One piece is to carry a quadcopter's computer and, above it, its lidar. Datum: craft centre, y to the nose, z = 0 at the underside. It stands on M3 posts on a 55 mm square, whose upper screws are driven from above. The computer's M3 holes lie on 94 × 56 mm about (7, 14). Its sockets reach z = 42 and y = 46, and a USB plug leaves forward at x = 35. The lidar's adapter rests at z = 57 on M3 screws at (±30, 11) and M2 screws at (±16, 27), with nuts below; it can join separate halves. The lidar weighs 45 g. Behind, an interface case 37 × 42 mm is centred at (7, -60), with 2.2 mm tapping screws on 26 × 16 mm about (7, -53), and a regulator 38 × 20 mm at (4, -27). Cables need tying near (±33, 5). Our brake takes no blank that closes a ring across its bends. 300 a year.

Bent sheet gives floor and lidar support in one part without tooling: 2 mm 5052 aluminium, laser-cut and anodised. The two uprights, 11 mm wide, stand at the front with their inner face at y = 50. That clears the sockets by 4 mm, and the USB plug passes between them. They fold back at z = 57 into a bridge over the computer.

A continuous bridge would close a ring that our brake can't take, so a 2 mm slit parts it at x = 0. Each half has one M3 and one M2 hole, and the adapter splices them. Holes of 7 mm in the bridge let a driver down to the front post screws, and a 44 × 46 mm window in the floor lets a socket up to the M2 nuts. Pairs of openings at x ±33 leave 4 mm bars for cable ties. The floor narrows to a 52 mm tail under the case, and a rounded lug reaches out to the computer's rear right post.

The model, in build123d:

```python
"""Deck."""

import math
from build123d import *

SIDES = (-1, 1)
M2_HOLE, M3_HOLE = 2.4, 3.3  # stock drills
SHEET = 2  # thickness of the aluminium
DRIVER_HOLE = 7
TOWER = 55
DECK_HALF, UPRIGHT_W, DECK_NOSE, DECK_H, BEND_R = 57, 11, 52, 57, 2
DECK_WAIST, TAIL_HALF, TAIL_END = 45, 26, -88
UPRIGHT_HOLES = (12, 46)
BRIDGE_Y = (4, 34)
DECK_WINDOW, DECK_WINDOW_Y = (44, 46), 9  # a socket passes it to the nuts under the bridge
TIE_BAR, CABLE_WAY = (33, 5), (10, 12)  # a bar for a cable tie between two cable ways
SBC_AT = (7, 14)
SBC_PITCH = (94, 56)
LIDAR_Y = 11
LIDAR_W = 39
LIDAR_PITCH = 32
ADAPTER_PITCH = 60
CASE = (37, 42, 13)
CASE_AT = (7, -60)
CASE_PITCH = (26, 16)
CASE_BOSS_Y = 7


def grid(x, y, at=(0, 0)):
    """The four corners of a hole pattern."""
    return [(at[0] + i * x / 2, at[1] + j * y / 2) for i in SIDES for j in SIDES]


def pair(x, y):
    return [(-x, y), (x, y)]


def both_halves(points):
    """A counter-clockwise outline from its right half, tail first."""
    return points + [(-x, y) for x, y in reversed(points)]


def near(shapes, points, reach=0.5):
    return [s for s in shapes if any(math.hypot(s.X - x, s.Y - y) < reach for x, y in points)]


TOWER_HOLES = grid(TOWER, TOWER)
SBC_HOLES = grid(*SBC_PITCH, SBC_AT)
CASE_BOSSES = grid(*CASE_PITCH, (0, CASE_BOSS_Y))
CASE_HOLES = [(CASE_AT[0] + x, CASE_AT[1] + y) for x, y in CASE_BOSSES]
LIDAR_SCREWS, LIDAR_BOLTS = [pair(LIDAR_PITCH / 2, s * LIDAR_PITCH / 2) for s in SIDES]
BEND_Y = DECK_NOSE - SHEET - BEND_R  # where the deck's and the bridge's flats end
UPRIGHT_IN = DECK_HALF - UPRIGHT_W
UPRIGHT_X = DECK_HALF - UPRIGHT_W / 2


def deck_plan():
    half = [(TAIL_HALF, TAIL_END), (TAIL_HALF, -36), (DECK_WAIST, -24), (DECK_WAIST, 4), (DECK_HALF, 20), (DECK_HALF, BEND_Y), (UPRIGHT_IN, BEND_Y),
            (UPRIGHT_IN, BEND_Y - SHEET), (32, BEND_Y - SHEET), (24, 38)]
    with BuildSketch() as plan:
        Polygon(*both_halves(half), align=None)
        fillet(near(plan.vertices(), both_halves(half[:5] + half[-2:])), 5)
        with Locations((SBC_HOLES[2][0] - 6, SBC_HOLES[2][1])):
            SlotCenterToCenter(12, 10)  # lug for the computer's rear right post
        with Locations(SBC_HOLES[3]):
            Circle(4)
        with Locations((0, DECK_WINDOW_Y)):
            RectangleRounded(*DECK_WINDOW, 6, mode=Mode.SUBTRACT)
        with Locations(*pair(*TIE_BAR)), GridLocations(0, CABLE_WAY[1] + 2 * SHEET, 1, 2):
            RectangleRounded(*CABLE_WAY, 3, mode=Mode.SUBTRACT)
        with Locations(CASE_AT):
            SlotOverall(CASE[1] - 6, 16, rotation=90, mode=Mode.SUBTRACT)  # lightening
        with Locations((-TAIL_HALF + 8, CASE_AT[1] - 2)):
            SlotOverall(20, M3_HOLE, rotation=90, mode=Mode.SUBTRACT)  # spare fixings
            with GridLocations(0, 32, 1, 2):
                Circle(M3_HOLE / 2, mode=Mode.SUBTRACT)
        with Locations(*TOWER_HOLES, *SBC_HOLES):
            Circle(M3_HOLE / 2, mode=Mode.SUBTRACT)
        with Locations(*CASE_HOLES):
            Circle(M2_HOLE / 2 + 0.1, mode=Mode.SUBTRACT)
    return plan.sketch


def bridge_plan():
    half = [(42, BRIDGE_Y[0]), (DECK_HALF, 21), (DECK_HALF, BEND_Y), (UPRIGHT_IN, BEND_Y), (UPRIGHT_IN, BRIDGE_Y[1])]
    with BuildSketch() as plan:
        Polygon(*both_halves(half), align=None)
        fillet(near(plan.vertices(), both_halves(half[:2] + half[-1:])), 3)
        with Locations(*pair(ADAPTER_PITCH / 2, LIDAR_Y)):
            Circle(M3_HOLE / 2, mode=Mode.SUBTRACT)
        with Locations((0, LIDAR_Y)), Locations(*LIDAR_BOLTS):
            Circle(M2_HOLE / 2, mode=Mode.SUBTRACT)
        with Locations(*pair(TOWER / 2, TOWER / 2)):
            Circle(DRIVER_HOLE / 2, mode=Mode.SUBTRACT)  # over the tower's front screws
        with Locations((0, sum(BRIDGE_Y) / 2)):
            SlotOverall(LIDAR_W - 9, 16, mode=Mode.SUBTRACT)  # lightening
            # this shop's brake takes no blank that closes a ring across its bends: adapter and lidar splice the halves, with two bolts in each
            Rectangle(SHEET, DECK_NOSE, mode=Mode.SUBTRACT)
    return plan.sketch


floor, bridge = deck_plan(), bridge_plan()
with BuildPart() as deck:
    with BuildSketch(*[Plane.YZ.offset(s * UPRIGHT_X) for s in SIDES]):
        with Locations((0, DECK_H / 2)):
            RectangleRounded(2 * DECK_NOSE, DECK_H, BEND_R + SHEET)
            RectangleRounded(2 * (DECK_NOSE - SHEET), DECK_H - 2 * SHEET, BEND_R, mode=Mode.SUBTRACT)
        with Locations((BEND_Y, 0)):
            Rectangle(DECK_NOSE, DECK_H, align=Align.MIN, mode=Mode.INTERSECT)
    extrude(amount=UPRIGHT_W / 2, both=True)
    with BuildSketch(Plane.XZ.offset(-DECK_NOSE)):
        with Locations(*[p for z in UPRIGHT_HOLES for p in pair(UPRIGHT_X, z)]):
            Circle(M3_HOLE / 2)
    extrude(amount=SHEET, mode=Mode.SUBTRACT)
    extrude(floor, amount=SHEET)
    extrude(Plane.XY.offset(DECK_H - SHEET) * bridge, amount=SHEET)

result = deck.part
```
